- First gear on the motor that drives a floor robot's brush roller.
- Motor shaft: 2.3 mm in diameter, knurled, standing 13 mm out of the motor's face. The face rests on the outside of a case floor 2 mm thick; heights count from that face.
- It drives an acetal wheel: module 0.6, 51 teeth, 20 degrees, profile shift -0.3, toothed from 9.5 to 13.5 mm. The axes are 20.4 mm apart.
- A cover closes the case at 14 mm.
- 8 mN m at 8400 rpm; about 23 mN m when the roller jams.
- Greased, closed in; quiet running matters in a home.
- One per robot, 200,000 a year.

The axes fix the tooth count: 2 x 20.4 / 0.6 - 51 = 17. A shift of +0.3 answers the wheel's -0.3 and thickens the pinion's roots.

The load is small. A jam gives 23 / 5.1 = 4.5 N, or about 4.5 / (4 x 0.6 x 0.3) = 6 MPa at the root over the wheel's 4 mm. That leaves the material to be chosen for noise and wear. The pitch line runs at 4.5 m/s, and nylon on acetal is quieter than metal and wears less than acetal on itself. Moulded PA6 needs no cutting.

Grip on the shaft is the weaker point, so the pinion is 6 mm long, 2 mm more than the wheel needs, and the extra length lies toward the motor. The bore is 2.26 mm, and the knurl bites into it. Over the bore 3.4 mm remain to the tooth roots, enough to take the press fit without splitting. With plain ends and no flange, it draws straight out of the mould.

CAD program (CadQuery, mm):

```python
"""Roller pinion."""

from math import acos, cos, degrees, pi, radians, sin, tan
import cadquery as cq

PIN_GRIP = 0.02
ROLLER_STAGE_1 = (0.6, 17, 51)
PRESSURE_ANGLE, SHIFT, BACKLASH = 20, 0.3, 0.2  # shift and backlash in modules
OUTER_LAYER = (9.5, 13.5)
MOTOR_385 = (27.7, 37.8, 10, 2.3, 13, 8)


def polar(radius, angle):
    return radius * cos(radians(angle)), radius * sin(radians(angle))


def teeth(plane, module, count, shift):
    """An involute spur gear with a tooth on +x."""
    pitch, angle = module * count / 2, radians(PRESSURE_ANGLE)
    base, tip, root = pitch * cos(angle), pitch + module * (1 + shift), pitch - module * (1.25 - shift)
    half = (pi / 2 + 2 * shift * tan(angle) - BACKLASH / 2) / count + tan(angle) - angle
    start = max(base, root)
    flank = [(r, degrees(half - tan(acos(base / r)) + acos(base / r))) for r in (start, 0.55 * start + 0.45 * tip, tip)]
    foot = flank[0][1]
    outline = plane.moveTo(*polar(root, -foot))
    for k in range(count):
        a = 360 * k / count
        rise = [polar(r, a - w) for r, w in flank]
        fall = [polar(r, a + w) for r, w in reversed(flank)]
        if k > 0:
            outline = outline.lineTo(*polar(root, a - foot))
        if start > root:
            outline = outline.lineTo(*rise[0])
        outline = outline.threePointArc(rise[1], rise[2]).lineTo(*fall[0]).threePointArc(fall[1], fall[2])
        if start > root:
            outline = outline.lineTo(*polar(root, a + foot))
    return outline.close()


z0, z1 = OUTER_LAYER[0] - 2, OUTER_LAYER[1]

pinion = (
    teeth(cq.Workplane("XY", origin=(0, 0, z0)), ROLLER_STAGE_1[0], ROLLER_STAGE_1[1], SHIFT)
    .extrude(z1 - z0)
    .faces(">Z")
    .workplane(origin=(0, 0, z1))
    .hole(MOTOR_385[3] - 2 * PIN_GRIP)
)

result = pinion
```
